This is the underside of a drone's removable tailplane, between its two tips.

Datum: leading edge at the middle; x left, y aft, z up, mm.

- Symmetrical section, 12% thick. Chord 190 at the middle; the leading edge sweeps back 48 by x ±300, and the trailing edge is straight.
- It meets the upper skin at z 0.
- An elevator turns about y 149, z 0, on a round nose of radius 5.9, and a web across the span ends at y 141.
- Two screw bosses, 10 across, come down through it at x 0, y 45 and y 114, and stand on the fin.
- A plug, 5 wide and 9 long, passes at x 0, y 58.
- Ribs support it at x 0 and about x -152; a servo mount lies on the left.
- Lift up to 48 N over the tailplane, about 440 Pa.
- Sun, -10 to 40 °C; 100 a year.

A shallow, smooth shell, 600 mm wide, has to be light because it sits far behind the centre of gravity. Vacuum-formed ABS, 0.8 mm thick, does this with a simple tool; ribs and web take the 440 Pa across short spans. The half section is open toward the upper skin and has no undercut. Bare ABS turns brittle in the sun, so the outside is painted.

The skin ends at y 145. That covers the web by 4 mm and stays 4 mm ahead of the hinge line, so the elevator's round nose has room. The nose reaches 1.9 mm under the skin and clears its inner edge by about 0.7 mm at x ±300, where the section is thinnest. Its front edge stops 0.09 mm short of the parting plane, so the two skins don't bind.

The bosses pass through 10.6 mm holes. They bear on the fin themselves, so tightening the screws doesn't crush the skin. The plug's opening is 7 x 11 mm, 1 mm clear all round. All openings are routed after forming.

The model, in build123d:

```python
"""Tail lower skin."""

import functools
import math
from build123d import *

SEAM = 0.09  # each half shell stops this far from its parting plane
CENTRE_HALF, TIP_START = 150, 1420
ROOT_CHORD, TIP_CHORD = 200, 125
EDGE = 0.9  # half thickness of a trailing edge
SHORT_SKIN = 0.8
SERVO_PLUG = (9, 5, 9)
AILERON_X, AILERON_Z, AILERON_DROOP = 1050, 3.1, 4.3
FLAP_HALF = 300
FLAP_CHORD = 41
HINGE_RIB = 3
COVE = 4
FLAP_MID = FLAP_HALF / 2 + HINGE_RIB / 4
SERVO_BAY = (-50, 12, -10, 32, 3)
ARM = 17
LINK = 55
RUDDER_LINK = 72
TAIL_AT, TAIL_TILT = (0, 852, 39), 3  # the root's leading edge; the trailing edge stands higher
TAIL_CHORD, TAIL_SWEEP, TAIL_FOIL = 190, 48, (0.12, 0)
TAIL_BOLTS = (45, 114)
TAIL_BOSS = 10
FIN_SPAR_Y = 911
RUDDER_Y = 934
RUDDER_HORN = -132
X = Vector(1, 0, 0)
Z = Vector(0, 0, 1)
SIDES = (1, -1)  # left, right


def cos(degrees):
    return math.cos(math.radians(degrees))


def box(x0, x1, y0, y1, z0, z1):
    return Solid.make_box(abs(x1 - x0), abs(y1 - y0), abs(z1 - z0), Plane((min(x0, x1), min(y0, y1), min(z0, z1))))


def window(plane, a0, a1, b0, b1, corner, grow=0.0):
    """A rounded rectangle in a plane."""
    face = Face.make_rect(abs(a1 - a0) + 2 * grow, abs(b1 - b0) + 2 * grow)
    return plane * Pos((a0 + a1) / 2, (b0 + b1) / 2) * face.fillet_2d(corner + grow, face.vertices())


def disc(d, a, b):
    return Pos(a, b) * Face(Wire.make_circle(d / 2))


def prism(face, way, start, end):
    return Solid.extrude(face.translate(way * start), way * (end - start))


def join(*solids):
    for solid in solids:
        add(solid, clean=False)


def take(*solids):
    add(list(solids), mode=Mode.SUBTRACT, clean=False)


def keep(solid):
    add(solid, mode=Mode.INTERSECT, clean=False)


def foil_heights(y, chord, shape):
    """Top and bottom of a four-digit aerofoil, y behind its nose."""
    u, (thick, camber) = y / chord, shape
    half = 5 * thick * chord * (0.2969 * u**0.5 - 0.126 * u - 0.3516 * u**2 + 0.2843 * u**3 - 0.1036 * u**4) + EDGE * u
    middle = camber * chord * ((0.8 * u - u * u) / 0.16 if u < 0.4 else (0.2 + 0.8 * u - u * u) / 0.36)
    return middle + half, middle - half


def foil(x, nose, chord, shape, depth=0.0, upto=1.0, count=20):
    """The aerofoil at station x, depth under the outer face, as far back as that share of the chord."""
    sides = []
    for side, out in enumerate(SIDES):
        points = [Vector(x, nose + depth, 0)]
        for k in range(1, count + 1):
            y = (chord * upto - depth) * (1 - cos(144 * k / count)) / (1 - cos(144))
            z = foil_heights(y, chord, shape)[side]
            rise = (z - foil_heights(y - 0.01, chord, shape)[side]) / 0.01
            shift = out * depth / math.hypot(1, rise)
            points.append(Vector(x, nose + y + rise * shift * (k < count), z - shift))
        sides.append(points)
    return Wire([Edge.make_spline(sides[1][:0:-1] + sides[0], parameters=list(range(2 * count + 1))), Edge.make_line(sides[0][-1], sides[1][-1])])


def chord_at(x):
    return ROOT_CHORD + (TIP_CHORD - ROOT_CHORD) * (x - CENTRE_HALF) / (TIP_START - CENTRE_HALF)


@functools.cache
def tailplane(depth=0.0, upto=1.0, past=20):
    """The tailplane about its root's leading edge, run on past both ends."""
    noses = [(x, TAIL_SWEEP * abs(x) / FLAP_HALF) for x in (-FLAP_HALF - past, 0, FLAP_HALF + past)]
    return Solid.make_loft([foil(x, nose, TAIL_CHORD - nose, TAIL_FOIL, depth, upto) for x, nose in noses], True)


TAPER = math.degrees(math.atan((ROOT_CHORD - TIP_CHORD) / (TIP_START - CENTRE_HALF)))
TAIL = Pos(TAIL_AT) * Rot(TAIL_TILT, 0, 0)
ELEVATOR = Pos(0, TAIL_CHORD - FLAP_CHORD, 0)  # in the tailplane's frame
RUDDER = Plane((0, RUDDER_Y, RUDDER_HORN), -Z, X).location


def hinge_line(side):
    """The middle of an aileron's hinge, square to it."""
    return Pos(side * AILERON_X, chord_at(AILERON_X) - FLAP_CHORD, 0) * Rot(0, 0, -side * TAPER)


def aileron(side):
    """An aileron's frame: x along its hinge, y aft, z toward the horn, which points down."""
    return hinge_line(side) * Pos(0, 0, AILERON_Z) * Rot(-AILERON_DROOP, 0, 0) * Rot(0, 180, 0)


def servo_place(horn, link, lean):
    """The servo's shaft, one pushrod ahead of the horn's eye."""
    return horn * Pos(0, 0, ARM) * Rot(-lean, 0, 0) * Pos(0, -link, -ARM)


LINKAGES = [
    (horn, servo_place(horn, link, lean), hand, link)
    for horn, hand, link, lean in (
        (aileron(1) * Pos(FLAP_MID, 0, 0), -1, LINK, 3),
        (aileron(-1) * Pos(-FLAP_MID, 0, 0), 1, LINK, 3),
        (TAIL * ELEVATOR * Pos(FLAP_MID, 0, 0), 1, LINK, 0),
        (RUDDER, 1, RUDDER_LINK, 2),
    )
]


def skin(outer, room, half, x0, x1, cuts, rear=250):
    """The upper (half = 1) or lower skin of a panel, with its routed openings."""
    with BuildPart() as part:
        join(outer)
        keep(box(x0, x1, -5, rear, half * SEAM, half * 30))
        take(room)
        take(*[prism(face, Z, -30, 30) for _, face in cuts])
    return part.part


def bay_outline(servo, hand, grow=0.0):
    """A servo bay seen from above."""
    x0, x1, *rest = SERVO_BAY
    flat = Plane((servo.position.X, servo.position.Y, 0), servo.x_axis.direction, Z * round(servo.z_axis.direction.Z))
    return window(flat, hand * x0, hand * x1, *rest, grow)


TAIL_LEAD = round(FIN_SPAR_Y - TAIL_AT[1] - 0.8)  # the elevator servo's lead comes up the fin's spar here


def tail_cuts(half):
    wide, high, _ = SERVO_PLUG
    bosses = [("bolt boss", disc(TAIL_BOSS + 0.6, 0, y)) for y in TAIL_BOLTS]
    return bosses + [("servo bay", bay_outline(TAIL.inverse() * LINKAGES[2][1], 1)) if half > 0 else ("plug", window(Plane.XY, -high / 2, high / 2, TAIL_LEAD - wide / 2, TAIL_LEAD + wide / 2, 0.6, 1))]


half = -1

result = skin(tailplane(), tailplane(SHORT_SKIN, 1, 25), half, -FLAP_HALF, FLAP_HALF, tail_cuts(half), TAIL_CHORD - FLAP_CHORD - COVE)
```
